Between a palletizing robot's shoulder and elbow, 815 mm apart, this link swings through 130 degrees. From the shoulder axis and the arm's middle plane: a reducer's 204 mm output disc meets it 100 mm to the far side, with nine M12 screws on a 160 mm circle and, on the same circle opposite the elbow, a 12 mm dowel that stands out 19 mm. On the near side a bearing stub with a 120 mm flange, a 60 mm spigot and six M8 screws on 94 mm seats at 55 mm, and a crank turns beyond 68 mm. At the elbow a forearm 104 mm wide swings between two taper roller bearings, 80 mm outside and 20 mm wide, that begin 64 mm from the middle. Each has a seal, 85 mm outside and 8 mm wide, toward the forearm, and outside it a cap with six M6 screws on a 96 mm circle. About 116 kg hangs there, and the reducer peaks at 3.9 kN m. Fixed pads 138 mm from the shoulder axis must stop the arm at both ends. Two more pads, 40 x 44 mm, keep arm and forearm from folding up or opening too far: the crank's strikes the arm's back 245 mm from the shoulder, the forearm's 195 mm from the elbow, with 16 and 20 kN at the drive's peak. 200 a year, dusty halls.

Every kilogram here is lifted by the shoulder drive, so the arm is a hollow box in A356, sand cast round a core and heat treated to T6. Mid-length it measures 172 x 130 mm with 11 mm walls. Three 96 x 70 mm windows in the front support the core and let the sand out. Even the whole 3.9 kN m at a window gives only about 20 MPa (section modulus 195 cm³), so over most of the length stiffness and castability set the wall, not strength.

The back under the forearm's pad is the exception. There 20 kN would bend an 11 mm wall, held at both sides of a 120 mm hollow, to about 165 MPa (force / thickness²), which is the least yield of sand-cast A356-T6 and leaves no margin for a blow. So the back is 16 mm thick under both pads, over 120 mm of length; that brings the stress down to about 80 MPa. The extra 5 mm lies inside, tapers off beyond that length and adds about 0.5 kg in all.

The hub is a 226 mm drum. Behind the reducer's disc it has 32 mm of metal, so the M12 screws can have over two diameters of thread in aluminium. Two cast teeth on its rim meet the stop pads.

The elbow end is a fork with a 110 mm slot, 3 mm clear of the forearm on each side. Both bearing seats are bored in one pass, so they stay in line.

CAD program (CadQuery, mm):

```python
"""Lower arm, lying down: x runs from the shoulder axis to the elbow, -y is the front, and z runs from the middle plane toward the near side."""

import math
import cadquery as cq

ARM = 815
DRAFT, BLEND = 1.2, 2.5
LEAD_IN = 0.8
SPIGOT_PLAY = 0.05
SEAT_TIGHT = 0.04
PITCH = {3: 0.5, 4: 0.7, 5: 0.8, 6: 1, 8: 1.25, 10: 1.5, 12: 1.75, 16: 2}
TAP_DRILL = {3: 2.5, 4: 3.3, 5: 4.2, 6: 5, 8: 6.8, 10: 8.5, 12: 10.2, 16: 14}
DRILL_POINT = 140
DOWEL = 12
DOWEL_FLOAT = 1  # beside a pilot or a first dowel, a dowel only clocks: it lies in a slot that points at them, with this much room each way along it and a spigot's play across
ZERO_PIN, NOTCH_L = 8, 10  # each axis is mastered with a gauge pin, which lies in a notch or hole of both its links
BEARING_OD, BEARING_WIDE = 80, 20
SEAL, SEAL_T = 85, 8
CAP_CIRCLE, CAP_SCREW, CAP_SCREW_L, CAP_COUNT = 96, 6, 16, 6
GAP = 3  # between the faces of two links
CAP_SPIGOT = 3
FORK_RING = 12
ELBOW_CENTRE = 52
ELBOW_FACE = ELBOW_CENTRE + FORK_RING + BEARING_WIDE + CAP_SPIGOT
CARRIER, OUT_CIRCLE, OUT_COUNT = 204, 160, 9
PILOT = 4  # depth of the recess that centres a carrier
ARM_DOWEL_DEEP = 21
OUTPUT = 100  # the shoulder reducers' output faces, from the middle plane
ZERO_HUBS = 315  # from the forward horizontal: here this hub's notch meets the crank's when the arm is upright and the forearm level
ARM_STOPS = [(-1, -71), (1, 112)]
TOOTH = [(96, 0), (158, 0, 3), (156, 16, 6), (96, 60)]
ARM_TOOTH_Z = (-30, 0, 60)
STUB_FLANGE = 120
STUB_T = 10
STUB_PILOT = 60
STUB_CIRCLE = 94
HUB, HUB_RIM, ARM_FACE, ARM_EYE = 113, OUTPUT + PILOT, 65, 60
ARM_ROWS = [(0, -104, 92, -95, 62), (110, -113, 74, -95, 63), (190, -115, 60, -88, 64), (290, -116, 56, -70, 65), (380, -117, 55, -65, 65), (540, -117, 55, -65, 65),
            (610, -114, 55, -71, 71), (690, -101, 54, -82, 82), (760, -77, 53, -84, 84), (ARM, -50, 50, -84, 84)]
ARM_EDGE, ARM_WALL = 13, 11
BACK_PADS, BACK_WALL = (245, ARM - 195), 16  # where the crank's and the forearm's pads strike the back, and its wall there
HUB_ROOM, HUB_ROOM_Z, HUB_HOLE = 99, (-68, 36), 110
ARM_WINDOWS, ARM_WINDOW = (150, 322, 512), (96, 70, 18)
ARM_SLOT = [(722, 110), (643, -160), (920, -160), (920, 110)]


def turned(*corners):
    """The solid that corners (r, z) sweep about z."""
    return cq.Workplane("XZ").polyline(corners).close().revolve(360, (0, 0), (0, 1))


def level(z):
    return cq.Workplane("XY", origin=(0, 0, z))


def drafted(profile, high, edge):
    """A profile drawn up from z = 0 with draft, its top edges rounded."""
    return cq.Workplane("XY").placeSketch(profile).extrude(high, taper=DRAFT).faces(">Z").edges().fillet(edge)


def boss(radius, low, high):
    """A round cast boss with draft to both sides of its parting at z = 0."""
    slope = math.tan(math.radians(DRAFT))
    return turned((0, low), (radius + slope * low, low), (radius, 0), (radius - slope * high, high), (0, high))


def resampled(rows, count):
    """Rows at even steps, on curves that pass through the given ones and never overshoot them."""
    rates = [[(v - u) / (b[0] - a[0]) for u, v in zip(a, b)] for a, b in zip(rows, rows[1:])]
    slopes = [rates[0], *([2 * p * q / (p + q) if p * q > 0 else 0 for p, q in zip(a, b)] for a, b in zip(rates, rates[1:])), rates[-1]]
    out = []
    for i in range(count):
        x = rows[0][0] + (rows[-1][0] - rows[0][0]) * i / (count - 1)
        k = min(max(j for j, r in enumerate(rows) if r[0] <= x + 1e-9), len(rows) - 2)
        h = rows[k + 1][0] - rows[k][0]
        t = (x - rows[k][0]) / h
        out.append([(1 + 2 * t) * (1 - t) ** 2 * a + t * (1 - t) ** 2 * h * p + t * t * (3 - 2 * t) * b + t * t * (t - 1) * h * q for a, b, p, q in zip(rows[k], rows[k + 1], slopes[k], slopes[k + 1])])
    return out


def beam(rows, edge):
    """A cast box beam through rows (x, y0, y1, z0, z1), parted at z = 0."""
    slope, sections = 1.4 * math.tan(math.radians(DRAFT)), []
    for x, y0, y1, z0, z1 in rows:
        corners = [(y0, 0), (y0 - slope * z0, z0), (y1 + slope * z0, z0), (y1, 0), (y1 - slope * z1, z1), (y0 + slope * z1, z1)]
        wire = cq.Wire.makePolygon([cq.Vector(x, y, z) for y, z in corners], close=True)
        sections.append(wire.fillet(edge, [v for v in wire.Vertices() if abs(v.Z) > 1]))
    return cq.Workplane(obj=cq.Solid.makeLoft(sections))


def inside_of(rows, wall):
    """The rows of a beam's hollow."""
    out = []
    for before, (x, y0, y1, z0, z1), after in zip(rows[:1] + rows, rows, rows[1:] + rows[-1:]):
        lean = [math.hypot(1, (after[i] - before[i]) / (after[0] - before[0])) for i in (1, 2)]
        out.append((x, y0 + wall * lean[0], y1 - wall * lean[1], z0 + wall, z1 - wall))
    return out


def blind(d, depth, floor):
    """A flat-floored bore that opens at the height depth + floor."""
    top = floor + depth
    return turned((0, floor), (d / 2, floor), (d / 2, top - LEAD_IN), (d / 2 + LEAD_IN, top), (0, top))


def tapped(m, depth):
    """A blind tapped hole down from z = 0."""
    drill, deep = TAP_DRILL[m] / 2, depth + math.ceil(2 * PITCH[m])
    tip = drill / math.tan(math.radians(DRILL_POINT / 2))
    return turned((0, 0), (m / 2, 0), (m / 2, -depth), (drill, -depth), (drill, -deep), (0, -deep - tip))


def zero_notch(radius, way, low):
    """In a rim, for the gauge pin, whose axis lies at this radius."""
    notch = level(low).center(radius + ZERO_PIN / 2, 0).slot2D(2 * ZERO_PIN, ZERO_PIN).extrude(NOTCH_L)
    return notch.rotate((0, 0, 0), (0, 0, 1), way)


def fork_seat(face):
    """One bore in line through both cheeks, with each seal's counterbore on the inside and the holes of both caps."""
    inside = face - CAP_SPIGOT - BEARING_WIDE - FORK_RING + GAP
    r = (BEARING_OD - SEAT_TIGHT) / 2
    bore = turned((0, -face), (r + LEAD_IN, -face), (r, LEAD_IN - face), (r, face - LEAD_IN), (r + LEAD_IN, face), (0, face))
    cheek = blind(SEAL, SEAL_T, -inside - SEAL_T).mirror("XY")
    hole = tapped(CAP_SCREW, CAP_SCREW_L - 1).translate((CAP_CIRCLE / 2, 0, face))
    for k in range(CAP_COUNT):
        cheek = cheek.union(hole.rotate((0, 0, 0), (0, 0, 1), (180 + 360 * k) / CAP_COUNT))
    return bore.union(cheek).union(cheek.mirror("XY"))


def tooth(turn, angle, heights):
    low, mid, high = heights
    corners = [(x, -turn * y, *radius) for x, y, *radius in TOOTH[::-turn]]
    points = [c[:2] for c in corners]
    profile = cq.Sketch().polygon(points + points[:1])
    for x, y, radius in (c for c in corners if len(c) > 2):
        profile = profile.vertices(cq.selectors.NearestToPointSelector((x, y, 0))).fillet(radius).reset()
    solid = drafted(profile, high - mid, 2).union(drafted(profile, mid - low, 2).mirror("XY"))
    return solid.translate((0, 0, mid)).rotate((0, 0, 0), (0, 0, 1), angle)


def arm_room():
    """The lower arm's hollow, from the hub to under the fork."""
    rows = [(x, y0, y1, max(z0, HUB_ROOM_Z[0] + 4), z1) for x, y0, y1, z0, z1 in inside_of(resampled(ARM_ROWS, 24), ARM_WALL)]
    rows = [(x, y0, y1, z0, min(z1, HUB_ROOM_Z[1] - 4 + max(x - 70, 0) / 4)) for x, y0, y1, z0, z1 in rows]
    # The back's extra metal is whole to 70 mm from a pad's middle, then runs out by 1 in 8
    rows = [(x, y0, y1 - max(min(BACK_WALL - ARM_WALL, max(110 - abs(x - at), 0) / 8) for at in BACK_PADS), z0, z1) for x, y0, y1, z0, z1 in rows]
    under_fork = level(-ELBOW_FACE).polyline(ARM_SLOT).close().extrude(2 * ELBOW_FACE).translate((-ARM_WALL - 2, 0, 0))
    hub_room = boss(HUB_ROOM, *HUB_ROOM_Z).edges("(<Z or >Z) and %CIRCLE").fillet(8)
    return beam(rows, 8).cut(under_fork).union(hub_room)


def arm_windows():
    length, height, radius = ARM_WINDOW
    return (
        cq.Workplane("XZ", origin=(0, -90, 0))
        .pushPoints([(x, 0) for x in ARM_WINDOWS])
        .rect(length, height)
        .extrude(70)
        .edges("|Y")
        .fillet(radius)
    )


def arm_slot():
    half = ELBOW_CENTRE + GAP
    return level(-half).polyline(ARM_SLOT).close().extrude(2 * half).edges("<Z or >Z").fillet(8)


def lower_arm_body():
    arm = (
        beam(resampled(ARM_ROWS, 24), ARM_EDGE)
        .union(boss(HUB, -HUB_RIM, ARM_FACE))
        .union(boss(ARM_EYE, -ELBOW_FACE, ELBOW_FACE).translate((ARM, 0, 0)))
    )
    # A fillet where the bosses meet the beam; the beam's own edges are far longer
    arm = arm.edges("%BSPLINE").filter(lambda e: e.Length() < ARM / 2).fillet(BLEND)
    for turn, angle in ARM_STOPS:
        arm = arm.union(tooth(turn, angle, ARM_TOOTH_Z))
    return arm


arm = lower_arm_body().cut(arm_room()).cut(arm_windows()).cut(arm_slot())

# The carrier's seat
floor = HUB_ROOM_Z[0] + 1 + OUTPUT
dowel = DOWEL + SPIGOT_PLAY
arm = (
    arm.cut(blind(CARRIER, PILOT, OUTPUT).mirror("XY"))
    .cut(level(-OUTPUT).circle(HUB_HOLE / 2).extrude(floor))
    .cut(level(-OUTPUT).polarArray(OUT_CIRCLE / 2, 0, 360, OUT_COUNT).circle(12 / 2).extrude(floor))
    .cut(level(-OUTPUT).center(-OUT_CIRCLE / 2, 0).slot2D(2 * DOWEL_FLOAT + dowel, dowel).extrude(ARM_DOWEL_DEEP))
)

# The stub's seat
seat = ARM_FACE - STUB_T
under = HUB_ROOM_Z[1] - 1
arm = (
    arm.cut(level(seat).circle((STUB_FLANGE + 1) / 2).extrude(STUB_T))
    .cut(blind(STUB_PILOT, seat - under, under))
    .cut(level(under).polarArray(STUB_CIRCLE / 2, 0, 360, 6).circle(8 / 2).extrude(seat - under))
)

arm = arm.cut(zero_notch(HUB - 1, ZERO_HUBS - 90, ARM_FACE - NOTCH_L)).cut(fork_seat(ELBOW_FACE).translate((ARM, 0, 0)))

result = arm
```
